Two folded covers of 1.2 mm stainless sheet wrap a cleanroom robot's base. They meet in front and behind, with a gap of 0.6 mm. Each seam needs a part that closes it and holds both edges down.

- The covers are 487.7 mm high and stand on the foot plate's rim. The top plate's rim begins 488 mm above it.
- Behind each seam stands an upright with M5 threads on the seam's line, 35 and 455 mm above the foot's rim. The covers' edges have matching half-round cut-outs, 5.5 mm across.
- The foot's edge lies 2 mm in front of the covers. Apart from its screw heads, the part should not stand out beyond that.
- People wipe along it by hand, with diluted isopropanol.
- The covers come off every six months.
- 80 a year.

A flat strip does this: two M5 screws press it on both covers, and the covers on the upright. They are the only screws to undo at the seam.

It is 19 mm wide, so it laps each cover by 9.2 mm. Beside the cut-outs 6.7 mm of lap is left, and the seam stays covered there too. The length of 487.7 mm matches the covers and leaves 0.3 mm under the top plate's rim.

The sheet is 1.5 mm thick, which keeps the strip's face 0.5 mm behind the foot's edge. Stainless 304 stands the isopropanol without a coating that could wear off, and matches the covers.

Laser cutting gives outline and both 5.5 mm holes in one step, with no tool to pay for at 80 a year. The outer edges are then ground to a 0.3 mm chamfer, since a hand and a cloth run along them.

The model, in CadQuery:

```python
"""Cover strip."""

import cadquery as cq

M5_CLEAR = 5.5
SHEET_EDGE = 0.3
BASE_H = 505
COVER_GAP = 0.3
FOOT_RIM = 6
TOP_RIM = 11
STRIP_W, STRIP_T, STRIP_SCREW_ZS = 19, 1.5, (41, 461)

strip_h = BASE_H - TOP_RIM - FOOT_RIM - COVER_GAP

strip = (
    cq.Workplane("XZ")
    .center(0, strip_h / 2)
    .rect(STRIP_W, strip_h)
    .extrude(STRIP_T)
    .faces("<Y")
    .edges()
    .chamfer(SHEET_EDGE)
)

screw_holes = (
    cq.Workplane("XZ")
    .pushPoints([(0, z - FOOT_RIM) for z in STRIP_SCREW_ZS])
    .circle(M5_CLEAR / 2)
    .extrude(STRIP_T)
)

result = strip.cut(screw_holes)
```
